Design the wall that separates pesticide from the motor in a magnetically driven pump.

Datum: the joint face between pump housing and this part; plus is toward the motor.

- Wet side: a 24 mm magnet turns on the axis from +5 to +23 mm, its hub reaching +23.7 mm. On the same hub a 46 mm wheel turns between -14 and -0.8 mm. A fixed 5 mm ceramic spindle must be held at its far end, which reaches +31 mm.
- Dry side: a magnet cup of 31 mm bore turns round this part; its rim is at +4 mm and its floor at +34 mm.
- The housing's mouth is 56 mm across, with a 20° lead-in 2 mm deep. An O-ring of 2 mm cord, 52 mm inside, seals there.
- Four M3 screws on a 72 mm circle join housing, this part and motor.
- Pressure 2.5 bar, 9,000 rpm, farm chemicals.
- 80,000 a year.

Only 3.5 mm lie between magnet and cup on each side, and both magnets turn. A metal wall would heat with eddy currents, so the can is plastic: PPS with 40% glass, for stiffness and chemical resistance.

The wall is about 1.7 mm thick. It leaves 1 mm or more to the wet magnet and at least 0.5 mm to the cup. At 2.5 bar the hoop stress is 0.25 × 13.3 / 1.7 = 2 MPa.

A blind socket, 5.1 mm wide and 7 mm deep, holds the glued spindle. Its boss ends 1 mm short of the cup's floor.

The 63 mm square flange is 3 mm thick. From it a ring-shaped spigot enters the housing, 1.3 mm clear of the wheel. Its shoulder, 2 mm deep, keeps the O-ring beyond the lead-in. The seat leaves a 1.6 mm gap, squeezing the cord by a fifth. Everything draws along the axis, without slides.

The model, in FreeCAD:

```python
"""Pump can."""

import math
import FreeCAD as App
import Part
from FreeCAD import Vector

CAN_Z = 76
VOLUTE_R = 28
PUMP_PCD = 72
LEAD_IN = 2
RING_GAP = 1.6
RING_SHOULDER = CAN_Z - LEAD_IN
THIN_CORNER_R = 1
Z = Vector(0, 0, 1)


def tan(angle):
    return math.tan(math.radians(angle))


def polar(radius, angle, z=0):
    return Vector(radius * math.cos(math.radians(angle)), radius * math.sin(math.radians(angle)), z)


def outline(corners):
    """A closed wire through corners of (point, radius), each rounded to its radius unless that is 0."""
    spans = []
    for i, (p, radius) in enumerate(corners):
        if radius:
            u = (corners[i - 1][0] - p).normalize()
            v = (corners[(i + 1) % len(corners)][0] - p).normalize()
            half = u.getAngle(v) / 2
            reach = radius / math.tan(half)
            middle = p + (u + v).normalize() * (radius / math.sin(half) - radius)
            spans.append([p + u * reach, middle, p + v * reach])
        else:
            spans.append([p])
    edges = []
    for before, span in zip(spans[-1:] + spans[:-1], spans):
        edges.append(Part.LineSegment(before[-1], span[0]).toShape())
        if len(span) == 3:
            edges.append(Part.Arc(*span).toShape())
    return Part.Wire(edges)


def square(half, z, radius):
    """A rounded square about the z axis, half its width given."""
    return outline([(Vector(x * half, y * half, z), radius) for x, y in [(-1, -1), (1, -1), (1, 1), (-1, 1)]])


def blended(profile):
    """A profile of (radius, z), revolved about z, with the corners that have a third number rounded to it."""
    section = outline([(Vector(corner[0], 0, corner[1]), corner[2] if len(corner) > 2 else 0) for corner in profile])
    return Part.Face(section).revolve(Vector(0, 0, 0), Z, 360)


PUMP_BOLTS = [polar(PUMP_PCD / 2, 45 + 90 * k) for k in range(4)]
PUMP_FLANGE = 31.5
CAN_END = CAN_Z + 24


def make_pump_can():
    """Parts the liquid from the motor; the drive passes through it magnetically. Its shoulder holds the O-ring past the housing's lead-in.
    The joint face with the housing lies at z = 76 (CAN_Z), with +z toward the motor."""
    seat, tip = VOLUTE_R - RING_GAP, RING_SHOULDER - 3
    shrink = 3 * tan(2)
    can = Part.makeLoft([square(PUMP_FLANGE, CAN_Z, 6), square(PUMP_FLANGE - shrink, CAN_Z + 3, 6 - shrink)], True, True)
    can = can.fuse(blended([(0, CAN_Z + 1), (18, CAN_Z + 3), (15, CAN_Z + 3, THIN_CORNER_R), (14.7, CAN_END + 2),
                            (4.6, CAN_END + 2, THIN_CORNER_R), (4.4, CAN_END + 9), (0, CAN_END + 9)])).removeSplitter()
    can = can.fuse(blended([(seat - 5, CAN_Z), (seat - 2.1, CAN_Z, THIN_CORNER_R), (seat - 2, tip), (seat - 0.05, tip, 0.6),
                            (seat, RING_SHOULDER, 0.4), (VOLUTE_R - 0.15, RING_SHOULDER),
                            (VOLUTE_R - 0.1, CAN_Z, 0.5), (VOLUTE_R + 2, CAN_Z), (seat, CAN_Z + 1)])).removeSplitter()
    can = can.cut(blended([(0, CAN_Z), (13.3, CAN_Z), (13, CAN_END, THIN_CORNER_R), (2.55, CAN_END),
                           (2.55, CAN_END + 7), (0, CAN_END + 7)]))
    for p in PUMP_BOLTS:
        can = can.cut(Part.makeCylinder(3.4 / 2, 3, p + Z * CAN_Z, Z))
    return can.removeSplitter()


result = make_pump_can()
Part.show(result)
```
